This frame carries the tool end of a 210 kg robot wrist and swings ±125° round the wrist's head. Zero is where the swing axis (y) meets the tool axis (z, up).

- At y 54 to 64 it runs on a ball bearing, 65 × 85 × 10.
- At y −107 it joins a flat driven cheek, which passes 2,500 N m at the peak.
- A reducer hangs under it at z −152: 160 across, pilot 133, sixteen M6 on 147.
- A belt at y 68 to 88, on flanged pulleys 53 across, leads from the swing axis to a cross shaft at z −107. That shaft's 50 mm cartridge enters from the belt's side.
- Bevel gears 49 across join cross shaft and reducer. They run in oil; the belt stays dry.

Between y −36 and −82 the head fills a radius of 97. From there it tapers to 70 at y −24 and keeps that up to y 49; its plugs stand out to 72. With the swing at 0° its neck, 100 across, points straight away from the tool. Buffers 142 mm out along the neck reach 57 from the neck's axis, and stop the frame just past 125°. Grit outside; 300 a year.

The frame needs an oil room, a dry belt room and a stiff bridge in one piece. A casting gives all three, and ductile iron keeps the bearing seats true under load. One core forms the gear room; five sides are then machined.

The belt room is milled into the cheek from outside, from y 64 to 91. Its floor parts the belt from the oil, and the cartridge closes the only hole between them.

The bridge passes under the head. Its roof stays at least 101 mm from the swing axis, 4 mm clear.

At the driven cheek four M12 screws clamp the joint, and two hardened 16 mm dowels carry the torque. They stand 72 mm apart, so the peak puts 2,500 / 0.072 = 35 kN on each, or 173 MPa in shear. They sit 20 mm deep in reamed holes.

The reducer's housing is 164 mm across, just over the reducer. Two M10 plugs fill and drain the gears.

CAD program (CadQuery, mm):

```python
"""Swing frame."""

import math
import cadquery as cq

THREAD_PITCH = {5: 0.8, 6: 1, 12: 1.75}
STOCK = 3
LEAST_DRAFT = 1.2
LEAD_IN = 0.6
PILOT_PLAY = 0.06  # pilots over 100 are cut this much over their size
DOWEL_PRESS = 0.03
PILOT_DEPTH = 4
PIN_HOLE = 12
O_RING_CHAMFER = 2.7
SMALL_PLUG_M = 10
SMALL_PLUG_SEAT = 22
NOTCH_W = 6
NOTCH_L = 8
NOTCH_DEPTH = 4
WRIST_REDUCER_FACE = 51
A6_REDUCER_SPIGOT, A6_REDUCER_SUNK = 133, 11
A6_BOLT_PCD, A6_BOLT_COUNT, A6_BOLT_M, A6_BOLT_START = 147, 16, 6, 11.25
SMALL_PIN_D = 6
A5_CASE_Y = -60
SMALL_MITRE_HUB = (18, 28, 21, 32.5)
SHIM = 0.5
CHEEK_IN = 51
JOURNAL_Y = 54
BELT_FLOOR = 64
CHEEK_OUT = 91
CARTRIDGE_D = 50
SWING_BELT_SPAN = 107
ROLLER_AT = (30, 45)
RETAINER_R = 48.5
RETAINER_ANGLES = (37, 143)
SWING_CHEEK_R, SWING_TAIL_R, SWING_ROOM_R, SWING_TAIL_ROOM_R, HUMP_R, HUMP_ROOM_R = 66, 46, 52, 28, 33, 26.5
SWING_COVER_SCREWS = [(0, 59), (-58, 8), (58, 8), (-39, -110), (39, -110), (0, -146)]
SWING_COVER_PINS = [(-50, -52), (50, -52)]
SWING_PLUG_X, SWING_PLUG_Y, SWING_PLUG_S = 35, 19, 104  # fill and drain of the A6 gears
A6_CASE_S, A6_HOUSING_D, A6_HOUSING_TOP = 152, 164, 128
BRIDGE_S = 98
BRIDGE_R = 58
BRIDGE_TOP = 101
BRIDGE_THREAD = 22
BRIDGE_Y = A5_CASE_Y - WRIST_REDUCER_FACE + PILOT_DEPTH
BRIDGE_SCREWS = [(side * u, -s) for side in (-1, 1) for u, s in ((12, 114), (14, 138))]
BRIDGE_PINS, BRIDGE_PIN_D, BRIDGE_PIN_HOLE = [(-36, -120), (36, -120)], 16, 22
SWING_BEARING_OD = 85


def facing(axis, x=0, y=0, z=0):
    """The plane through a point that looks along "+X", "-Y" and so on; its x is the piece's y on the X planes, else the piece's x."""
    normal = tuple((1 if axis[0] == "+" else -1) * (axis[1] == name) for name in "XYZ")
    return cq.Plane((x, y, z), (0, 1, 0) if axis[1] == "X" else (1, 0, 0), normal)


def polar(r, angle):
    return r * math.cos(math.radians(angle)), r * math.sin(math.radians(angle))


def turned(profile, at=cq.Plane.XY()):
    """A revolve about the plane's normal through (diameter, height) corners."""
    half = cq.Workplane(cq.Plane(at.origin, at.xDir, at.yDir * -1))
    return half.polyline([(d / 2, z) for d, z in profile]).close().revolve(360, (0, 0, 0), (0, 1, 0))


def seat(d, depth, at, lead=LEAD_IN):
    """A bore down from the plane, with a lead-in."""
    return turned([(0, 0), (d + 2 * lead, 0), (d, -lead), (d, -depth), (0, -depth)], at)


def wrap(at, *circles):
    """The outline of a band round circles (x, y, r), listed anticlockwise."""
    pairs = list(zip(circles, circles[1:] + circles[:1]))
    ways = [math.degrees(math.atan2(b[1] - a[1], b[0] - a[0]) - math.acos((a[2] - b[2]) / math.dist(a[:2], b[:2]))) for a, b in pairs]

    def on(c, angle):
        u, v = polar(c[2], angle)
        return c[0] + u, c[1] + v

    plan = cq.Workplane(at).moveTo(*on(circles[0], ways[-1]))
    for (a, b), way, before in zip(pairs, ways, ways[-1:] + ways):
        plan = plan.threePointArc(on(a, before + (way - before) % 360 / 2), on(a, way)).lineTo(*on(b, way))
    return plan.close()


def bored(profile, places, at):
    tool = turned(profile).val()
    return cq.Workplane(at).pushPoints(places).eachpoint(lambda loc: tool.moved(loc), True)


def drill_point(d):
    return d / 2 / math.tan(math.radians(59))


def drilled(d, depth, places, at):
    return bored([(0, 0), (d, 0), (d, -depth), (0, -depth - drill_point(d))], places, at)


def sunk(d, depth, places, at, above=0):
    """Flat-bottomed holes, counterbores and spot faces."""
    return bored([(0, above), (d, above), (d, -depth), (0, -depth)], places, at)


def tap_drill(m):
    return round(m - THREAD_PITCH[m] + 0.01, 1)


def tapped(m, places, at, depth=None):
    """Blind threads, two diameters deep unless stated, drilled three pitches deeper."""
    depth, core = depth or 2 * m, tap_drill(m)
    bottom = depth + 3 * THREAD_PITCH[m]
    return bored([(0, 0), (m, 0), (m, -depth), (core, -depth), (core, -bottom), (0, -bottom - drill_point(core))], places, at)


A6_CASE = facing("-Z", z=-A6_CASE_S)
A6_BOLT_SPOTS = [polar(A6_BOLT_PCD / 2, A6_BOLT_START + 360 * k / A6_BOLT_COUNT) for k in range(A6_BOLT_COUNT)]
RETAINER_SPOTS = [polar(RETAINER_R, angle) for angle in RETAINER_ANGLES]
CROSS_SEAT_Y = SMALL_MITRE_HUB[3] + SHIM
SWING_PLUGS = [facing(axis, side * SWING_PLUG_X, SWING_PLUG_Y, -SWING_PLUG_S) for axis, side in (("-X", -1), ("+X", 1))]


def bridge_outline(r, top):
    """Round below, like the lower end of the driven cheek that it meets, under a low roof."""
    eaves = -top - 2 * r * math.tan(math.radians(LEAST_DRAFT))
    return (
        cq.Sketch()
        .push([(0, r - BRIDGE_S - BRIDGE_R)])
        .circle(r)
        .reset()
        .polygon([(-2 * r, eaves), (0, -top), (2 * r, eaves), (2 * r, 0), (-2 * r, 0), (-2 * r, eaves)], mode="s")
        .vertices("<X or >X")
        .fillet(6)
    )


def swing_skin():
    bottom = -A6_CASE_S - STOCK
    slope = math.tan(math.radians(LEAST_DRAFT))

    def drafted(body, y0):
        """The inner face falls away to both sides of the middle."""
        waste = [(-70, y0 - 1), (70, y0 - 1), (70, y0 + 70 * slope), (0, y0), (-70, y0 + 70 * slope)]
        return body.cut(cq.Workplane("XY", origin=(0, 0, bottom)).polyline(waste).close().extrude(70 - bottom))

    cheek = wrap(
        facing("-Y", y=CHEEK_OUT + STOCK), (0, 0, SWING_CHEEK_R), (0, -SWING_BELT_SPAN, SWING_TAIL_R)
    ).extrude(CHEEK_OUT + STOCK - CHEEK_IN)
    hump = wrap(
        facing("-Y", y=BELT_FLOOR), (0, -SWING_BELT_SPAN, HUMP_R), (0, -SWING_BELT_SPAN - 8, HUMP_R + 4)
    ).extrude(BELT_FLOOR + 6)
    housing = (
        turned([(0, bottom), (A6_HOUSING_D, bottom), (A6_HOUSING_D, -A6_HOUSING_TOP), (80, 10 - A6_HOUSING_TOP), (0, 12 - A6_HOUSING_TOP)])
        .edges("%CIRCLE")
        .filter(lambda e: e.radius() > 80 and e.Center().z > bottom + 1)
        .fillet(5)
    )
    skin = drafted(cheek, CHEEK_IN).union(drafted(hump, -6)).union(housing)
    for port in SWING_PLUGS:
        skin = skin.union(turned([(0, -8), (SMALL_PLUG_SEAT, -8), (SMALL_PLUG_SEAT - 4, STOCK), (0, STOCK)], port))

    narrow, wide = bridge_outline(BRIDGE_R - 6, BRIDGE_TOP + 9), bridge_outline(BRIDGE_R, BRIDGE_TOP)
    arm = (
        cq.Workplane("XZ")
        .placeSketch(
            narrow,
            narrow.moved(cq.Location((0, 0, 36))),
            wide.moved(cq.Location((0, 0, 70))),
            wide.moved(cq.Location((0, 0, STOCK - BRIDGE_Y))),
        )
        .loft(ruled=True)
    )
    return skin.union(arm)


def swing_rooms():
    room = wrap(
        facing("-Y", y=CROSS_SEAT_Y), (0, -SWING_BELT_SPAN, HUMP_ROOM_R), (0, -A6_CASE_S - 10, HUMP_ROOM_R + 2)
    ).extrude(CROSS_SEAT_Y - 4)
    shaft = cq.Workplane("XY", origin=(0, 0, -A6_CASE_S - 10)).circle(HUMP_ROOM_R).extrude(A6_CASE_S + 2 - SWING_BELT_SPAN)
    return room.union(shaft)


outside, bridge = facing("-Y", y=CHEEK_OUT), facing("-Y", y=BRIDGE_Y)
cover, belt_floor = facing("+Y", y=CHEEK_OUT), facing("+Y", y=BELT_FLOOR)
machined = (
    cq.Workplane("XY")
    .box(200, CHEEK_OUT - BRIDGE_Y, 300, centered=(True, False, False))
    .translate((0, BRIDGE_Y, -A6_CASE_S))
)

frame = (
    swing_skin()
    .cut(swing_rooms())
    .intersect(machined)
    # the pilot bore, O-ring corner and threads for the reducer's case
    .cut(seat(A6_REDUCER_SPIGOT + PILOT_PLAY, A6_REDUCER_SUNK + 1, A6_CASE, O_RING_CHAMFER))
    .cut(tapped(A6_BOLT_M, A6_BOLT_SPOTS, A6_CASE))
    # belt room and bearing seats
    .cut(wrap(outside, (0, 0, SWING_ROOM_R), (0, -SWING_BELT_SPAN, SWING_TAIL_ROOM_R)).extrude(-(BELT_FLOOR - CHEEK_OUT)))
    .cut(seat(SWING_BEARING_OD, BELT_FLOOR - JOURNAL_Y, belt_floor))
    .cut(cq.Workplane(belt_floor).circle((SWING_BEARING_OD - 6) / 2).extrude(CHEEK_IN - 1 - BELT_FLOOR))
    .cut(seat(CARTRIDGE_D, BELT_FLOOR - CROSS_SEAT_Y, facing("+Y", y=BELT_FLOOR, z=-SWING_BELT_SPAN)))
    # screws and pins
    .cut(tapped(5, [(u, -v) for u, v in SWING_COVER_SCREWS], cover))
    .cut(sunk(5, BELT_FLOOR - CHEEK_IN, [*RETAINER_SPOTS, ROLLER_AT], belt_floor))
    .cut(tapped(12, BRIDGE_SCREWS, bridge, BRIDGE_THREAD))
    # blind holes that hold large dowels: the reamer is undersize, and stops short of the drill
    .cut(drilled(BRIDGE_PIN_D - 0.5, BRIDGE_PIN_HOLE, BRIDGE_PINS, bridge))
    .cut(sunk(BRIDGE_PIN_D - DOWEL_PRESS, BRIDGE_PIN_HOLE - 0.5, BRIDGE_PINS, bridge))
    .cut(drilled(SMALL_PIN_D, PIN_HOLE, [(u, -v) for u, v in SWING_COVER_PINS], cover))
)
for port in SWING_PLUGS:
    frame = frame.cut(sunk(SMALL_PLUG_SEAT, 0, [(0, 0)], port, above=5))
    frame = frame.cut(sunk(SMALL_PLUG_M, 12, [(0, 0)], port))

# a mastering notch in the case face, open at the rim
frame = frame.cut(
    cq.Workplane(A6_CASE).center(-A6_HOUSING_D / 2, 0).slot2D(2 * NOTCH_L, NOTCH_W).extrude(-NOTCH_DEPTH)
)

result = frame
```
